- Keeps a bearing on the end of a pivot pin, at both ends of a robot's balancing cylinder. Two per robot, 400 a year.
- Bearing's inner ring: 40 mm bore, 56 mm outside. Only this ring may be touched; the seal and the outer ring beyond it move.
- On its other side the ring rests on a 49 mm collar of the pin.
- The pin ends 0.3 mm short of the ring's outer face.
- One M12 cap screw runs through the pin's centre into a thread in the robot's casting, and holds both cap and pin.
- The cylinder swings in one plane, so the force along the pin is small.
- Fitters take it off to change the bearing, with the arm propped and the cylinder's oil let out first: charged, it pulls across the pin with 26 to 40 kN even at rest. Dusty hall.

The cap only has to press on a ring between 40 and 56 mm. At 49 mm across it matches the pin's collar, so the inner ring is gripped alike from both sides, and it stays 3.5 mm inside the ring's edge and clear of the seal.

It is a plain disc, turned from C45 bar, drilled 13.5 mm for the M12 screw, parted off at 6 mm and blackened. Both faces are flat. The pin already ends 0.3 mm short, so the cap bears on the ring first and needs no recess. It also fits either way round.

The thickness is the weak spot. Between screw head and ring the disc bends, and a strong M12 at full preload would take it far past its yield: the edge of the hole gives at about 6 kN (1.75 x 6,000 N / (6 mm)² = 290 MPa, of C45's 305), and a 12.9 screw can pull 70. As the force along the pin is small, the screw is drawn to only 12 N m, about 5 kN, and secured with thread locker. That keeps the pin in too, as its bore takes the cylinder's pull. The drawing must state this torque.

The model, in CadQuery:

```python
"""Pivot cap."""

import cadquery as cq

PIN_D = 40
PIN_CAP = 6
CLEARANCE = {3: 3.4, 4: 4.5, 5: 5.5, 6: 6.6, 8: 9, 10: 11, 12: 13.5, 16: 17.5, 20: 22, 24: 26}

result = (
    cq.Workplane("XY")
    .circle((PIN_D + 9) / 2)
    .circle(CLEARANCE[12] / 2)
    .extrude(PIN_CAP)
    .edges("%CIRCLE")
    .chamfer(0.5)
)
```
